- Joins a robot's thin plastic end cover to a steel bumper rail, and backs the open seam beside it. Dimensions are from the robot's middle (x lengthwise, y sideways) and the floor.
- End cover: 3 mm thick, edge at x 169.5. Outside it is 250 from the centre line at 115 high, curved to a 340 radius, from 29 up to a rounded shoulder at 270. It draws in by 3 degrees away from that edge.
- Side panel: same section, edge at x 166.5; must come off sideways.
- Rail: 3 x 24 mm steel, y 233.5 to 236.5, centred at 143 high, ending at x 172. Two M4 threads at x 151, 6 mm above and below its middle.
- Keep y above 200: a scanner stands inside this rib's mirror image, at the cover's other side, and both are cut alike.
- Pushes on the cover go to the rail: about 40 N a side in normal bumps, more at the end stop.
- Indoors, wiped down.
- 80 a year.

The rib has to follow a curved, tapering skin on one side and hold a flat bar on the other. Sintered nylon gives that shape with no tool, and eighty a year suits it.

A band 14 mm wide lies under the end cover for bonding, about 4 mm thick. A 2.4 mm bead stands up in the 3 mm seam: it locates on the cover's edge, stays 1 mm below the skin so that the seam reads as a clean line, and leaves the side panel about half a millimetre.

At the rail the rib thickens into a block with a socket nearly 14 mm deep. The rail's end butts against the bottom of it, so a push on the cover travels as compression and not through the screws. A 4 mm paddle runs on along the rail's outside and takes the two M4 screws, which hold the cover on and take the pull.

CAD program (CadQuery, mm):

```python
"""Left seam rib, drawn in its place at the robot's front, where x and y are both negative; the brief gives them without sign."""

import math
import cadquery as cq

LENGTH = 700
WIDTH = 500
WALL, BOND = 3, 0.1
HEM, BELLY, RIM = 29, 115, 270
BARREL_R, SHOULDER_R = 340, 20
BOW_R, CORNER_R, CORNER_Y = 400, 120, 128.5
DRAFT = 3
SEAM_X, SEAM_GAP, SEAM_SUNK = 168, 3, 1
POCKET_Y = 201
RIB_LAP, RIB_BACK, RIB_T, RIB_SCREW_X, RIB_SCREW_PITCH = 14, 8, 4, 151, 12
BOW_X = BOW_R - LENGTH / 2
BOW_ANGLE = math.degrees(math.asin(CORNER_Y / (BOW_R - CORNER_R)))
CORNER_X = BOW_X - (BOW_R - CORNER_R) * math.cos(math.radians(BOW_ANGLE))
SHELL_PLAY = 0.5
RAIL_X = 172
RAIL_Y = 233.5
RAIL_Z = 143
RAIL_H = 24
RAIL_T = 3
CLEAR = {3: 3.4, 4: 4.5, 5: 5.5, 6: 6.6, 8: 9}


def polar(radius, angle):
    return radius * math.cos(math.radians(angle)), radius * math.sin(math.radians(angle))


def upright(x, y, heading):
    c, s = polar(1, heading)
    return cq.Plane(origin=(x, y, 0), xDir=(c, s, 0), normal=(s, -c, 0))


def barrel_section(plane, reach, under, foot):
    """Half the shell's upright section, under its outer face by that much, before the shoulder is rounded."""
    radius, top = BARREL_R - under, RIM + 5
    hem, crown = [(reach - BARREL_R + math.sqrt(radius**2 - (z - BELLY) ** 2), z) for z in (foot, top)]
    return (
        cq.Workplane(plane)
        .moveTo(*hem)
        .threePointArc((reach - under, BELLY), crown)
        .lineTo(0, top)
        .lineTo(0, foot)
        .close()
    )


def rim_plane(under):
    c, s = polar(1, DRAFT)
    return cq.Plane(origin=(-SEAM_X + under * s, 0, RIM - under * c), xDir=(c, 0, s), normal=(-s, 0, c))


def end_body(under, foot=HEM, past=10):
    """The solid of the front end: bow, corners and flanks, with a top that falls toward the bow."""
    flank = 90 + DRAFT
    body = barrel_section(upright(BOW_X, 0, 180 - BOW_ANGLE), BOW_R, under, foot).revolve(
        2 * BOW_ANGLE, (0, 0), (0, 1)
    )
    for side, start in ((1, flank), (-1, 180 + BOW_ANGLE)):
        y = side * CORNER_Y
        body = body.union(
            barrel_section(upright(CORNER_X, y, start), CORNER_R, under, foot).revolve(
                180 - BOW_ANGLE - flank, (0, 0), (0, 1)
            )
        )
        body = body.union(
            barrel_section(upright(CORNER_X, y, side * flank), CORNER_R, under, foot).extrude(side * 80)
        )
    body = body.union(
        cq.Workplane("XY", origin=(CORNER_X + 40, 0, foot)).rect(80, 2 * CORNER_Y + 40).extrude(RIM + 5 - foot)
    )
    behind = cq.Workplane("YZ", origin=(past - SEAM_X, 0, 0)).rect(2 * WIDTH, 2 * LENGTH).extrude(LENGTH)
    above = cq.Workplane(rim_plane(under)).rect(2 * LENGTH, 2 * WIDTH).extrude(30)
    return (
        body.cut(behind)
        .cut(above)
        .faces(">Z")
        .edges()
        .sort(lambda e: e.Center().x)[:-1]
        .fillet(SHOULDER_R - under)
    )


def side_body(under, length, foot=HEM):
    above = cq.Workplane("XY", origin=(0, 0, RIM - under)).rect(2 * LENGTH, 2 * WIDTH).extrude(30)
    return (
        barrel_section(upright(0, 0, -90), WIDTH / 2, under, foot)
        .extrude(length / 2, both=True)
        .cut(above)
        .faces(">Z")
        .edges("<Y")
        .fillet(SHOULDER_R - under)
    )


edge, outside = BOND - SEAM_X - SEAM_GAP / 2, RAIL_Y + RAIL_T
bead, socket, paddle = SEAM_GAP - BOND - SHELL_PLAY, SEAM_GAP + RIB_BACK, 8 - RIB_SCREW_X - edge

lap = cq.Workplane("YZ", origin=(edge - RIB_LAP, 0, 0)).rect(2 * WIDTH, 2 * LENGTH).extrude(RIB_LAP)
rib = (
    end_body(WALL + BOND)
    .intersect(lap)
    .union(side_body(SEAM_SUNK, bead).translate((edge + bead / 2, 0, 0)))
    .union(side_body(WALL + 3 * BOND, socket).translate((edge + socket / 2, 0, 0)))
)

boss = (
    cq.Workplane("YZ", origin=(edge - RIB_LAP, -RAIL_Y - 7, RAIL_Z))
    .rect(20, RAIL_H + 6)
    .extrude(RIB_LAP + socket)
)
rib = rib.cut(side_body(WALL + RIB_T, LENGTH, HEM - 5).cut(boss))
rib = rib.cut(cq.Workplane("XZ", origin=(0, -POCKET_Y, 0)).rect(2 * LENGTH, 2 * LENGTH).extrude(-2 * WIDTH))

rib = rib.union(
    cq.Workplane("XZ", origin=(edge + paddle / 2, -outside, RAIL_Z))
    .rect(paddle, RAIL_H)
    .extrude(RIB_T)
    .edges("|Y")
    .fillet(3)
)
rib = rib.cut(
    cq.Workplane("YZ", origin=(-RAIL_X, RAIL_T / 2 + BOND - outside, RAIL_Z))
    .rect(RAIL_T + 2 * BOND, RAIL_H + 4 * BOND)
    .extrude(RAIL_X)
)
rib = rib.cut(
    cq.Workplane("XZ", origin=(-RIB_SCREW_X, -outside, RAIL_Z))
    .rarray(1, RIB_SCREW_PITCH, 1, 2)
    .circle(CLEAR[4] / 2)
    .extrude(RIB_T)
)

result = rib
```
